In a robot's chest, a block of blade fuses must face a service window in the back. This part holds the block on the rear of the central column.

- Column: square tube, 40 mm wide, with a flat rear face.
- Two M5 bolts come through it on its centre line, 95 mm apart, and end in lock nuts 8 mm across flats. The lower bolt is the datum.
- Fuse block: 54 mm wide, 56 high, 90 g. Its centre lies 48 mm above the datum, and its two M3 screws are 64 mm apart on a level line.
- The block is screwed on from behind, with no access to the other side.
- A thumb presses fuses in with up to 50 N.
- Dry indoor air; 100 a year.

Everything here lies in one plane, so a flat laser-cut plate does the job. It is 3 mm mild steel, zinc-plated.

The block's screws can only be reached from behind, so their holes are tapped M3 in the plate; 3 mm gives six turns of thread. The M5 holes are 5.5 mm.

The outline follows the loads. The middle is 76 mm wide over a height of 56 mm, which leaves 6 mm from the centre of each M3 hole to the edge. Past the bolts it narrows to 28 mm at its ends, enough for the nuts. These stand about 15 mm clear of the block, so a spanner can reach them.

With 50 N at the outer edge, 18 mm beyond the column, the bending stress is 50 × 18 / (56 × 3² / 6) = 11 MPa. The plate doesn't need a folded edge.

The model, in build123d:

```python
"""Fuse plate."""

import math
from collections import namedtuple
from functools import cache
from build123d import *

Module = namedtuple("Module", "length width height")
MODULES = {"Computer": Module(112, 106, 34), "Wheel driver": Module(120, 64, 30), "Converter": Module(60, 53, 27), "Relay": Module(52, 34, 34),
           "Main fuse": Module(36, 18, 20), "Small fuse": Module(36, 18, 20), "Charge diode": Module(40, 18, 12), "Amplifier": Module(40, 34, 14),
           "Terminal block": Module(54, 56, 22), "Swing driver": Module(22, 28, 7), "Hand regulator": Module(24, 14, 7), "Range sensor": Module(24, 16, 16)}
MODULE_EAR = 5  # from a module's end to its screw
TRAY_BOLTS_Z = (930, 1025)
TRAY_T = 3
TRAY_Z = (920, 1038)
FUSE_BLOCK = ("Terminal block", 0, 978, 0)
CUT = Mode.SUBTRACT
X, Y, Z = Vector(1, 0, 0), Vector(0, 1, 0), Vector(0, 0, 1)
SIDES = (1, -1)


def both_sides(half):
    """An outline that is symmetric about its first coordinate, from its right half."""
    return [*half, *[(-p[0], *p[1:]) for p in half[::-1] if p[0]]]


def outline(corners):
    """A face in the XY plane from corners (u, v) or (u, v, radius)."""
    face = Face(Wire.make_polygon([c[:2] for c in corners]))
    for c in corners:
        if len(c) > 2:
            face = face.fillet_2d(c[2], [min(face.vertices(), key=lambda v: math.hypot(v.X - c[0], v.Y - c[1]))])
    return face


def extruded(shape, axis, start, end):
    """A face or its corners, drawn in (y, z), (x, z) or (x, y), extruded along X, Y or Z from start to end."""
    plane = Plane.YZ.offset(start) if axis == X else Plane.XZ.offset(-start) if axis == Y else Plane.XY.offset(start)
    return Solid.extrude(plane * (outline(shape) if isinstance(shape, list) else shape), axis * (end - start))


def prism(shape, axis, start, end, mode=Mode.ADD):
    add(extruded(shape, axis, start, end), mode=mode)


def spot(axis, u, v, w):
    """The point at w along an axis, and at (u, v) across it."""
    return Vector(w, u, v) if axis == X else Vector(u, w, v) if axis == Y else Vector(u, v, w)


def rods(d, axis, start, end, places=((0, 0),), mode=Mode.ADD):
    add([Solid.make_cylinder(d / 2, abs(end - start), Plane(spot(axis, u, v, min(start, end)), z_dir=axis)) for u, v in places], mode=mode)


def holes(d, axis, start, end, places=((0, 0),)):
    rods(d, axis, start, end, places, CUT)


CLEAR = {2: 2.4, 3: 3.4, 4: 4.5, 5: 5.5, 6: 6.6, 2.2: 2.6, 2.9: 3.3, 3.5: 3.9}  # clearance holes


def module_holes(kind):
    return [(way * (MODULES[kind].length / 2 + MODULE_EAR), 0) for way in SIDES]


def turn_and_shift(places, x, y, angle=0):
    return [tuple((Pos(x, y) * Rot(0, 0, angle) * Pos(*p)).position)[:2] for p in places]


def module_screws(modules):
    return [p for kind, x, y, angle in modules for p in turn_and_shift(module_holes(kind), x, y, angle)]


@cache
def make_fuse_plate():
    """On the column's back, under the nuts of its two bolts. y points up, with the lower bolt at y = 930; z = 0 lies on the column."""
    z = FUSE_BLOCK[2]
    with BuildPart() as plate:
        prism(both_sides([(14, TRAY_Z[0], 6), (38, z - 28, 6), (38, z + 28, 6), (14, TRAY_Z[1], 6)]), Z, 0, TRAY_T)
        holes(CLEAR[5], Z, 0, TRAY_T, [(0, z) for z in TRAY_BOLTS_Z])
        holes(3, Z, 0, TRAY_T, module_screws([FUSE_BLOCK]))
    return plate.part


result = make_fuse_plate()
```
